- Tread of a drive wheel on an indoor transport robot that carries 400 kg.
- Sits on an aluminium rim, Ø135 and 50 mm wide, with a plain cylindrical outside.
- The axle is 75 mm above the floor.
- Up to 2.6 kN on one wheel; peak torque 76 Nm in both directions, and the robot turns on the spot.
- Runs on concrete, some of it old and rough, and mustn't creep on the rim.
- 600 a year.

Turning on the spot scrubs the tread, and rough concrete cuts it, so I choose TPU, which resists wear better than ordinary rubber. Rim and axle height leave a layer of 7.5 mm.

It is moulded straight onto the primed rim. At the floor the 76 Nm are a pull of 76 / 0.075 = 1.0 kN, and the bond takes most of it just above the patch that touches. With a patch of roughly 40 × 15 mm that is 1.7 MPa. A sound bond of TPU to primed aluminium holds 5 MPa or more, so a plain cylinder is enough and needs no grooves or keys.

The outside is slightly crowned: Ø150 in the middle, falling to Ø149.2 at the edges. The contact then stays near the middle of the wheel when the floor leans, and scrubs less in a turn. The crown also gives the mould its parting line, as both halves draw off from the largest diameter. The edges are rounded R3, so that they don't tear on joints in the floor.

The model, in CadQuery:

```python
"""Tyre."""

import cadquery as cq

WHEEL_D = 150
WHEEL_W = 50
RIM_D = 135
TYRE_CROWN = 0.4

edge = WHEEL_D - 2 * TYRE_CROWN
tyre = (
    cq.Workplane("XZ")
    .polyline(
        [
            (RIM_D / 2, 0),
            (edge / 2, 0),
            (WHEEL_D / 2, WHEEL_W / 2),
            (edge / 2, WHEEL_W),
            (RIM_D / 2, WHEEL_W),
        ]
    )
    .close()
    .revolve(360, (0, 0, 0), (0, 1, 0))
    .faces("|Z")
    .edges(cq.selectors.RadiusNthSelector(1))
    .fillet(3)
)

result = tyre
```
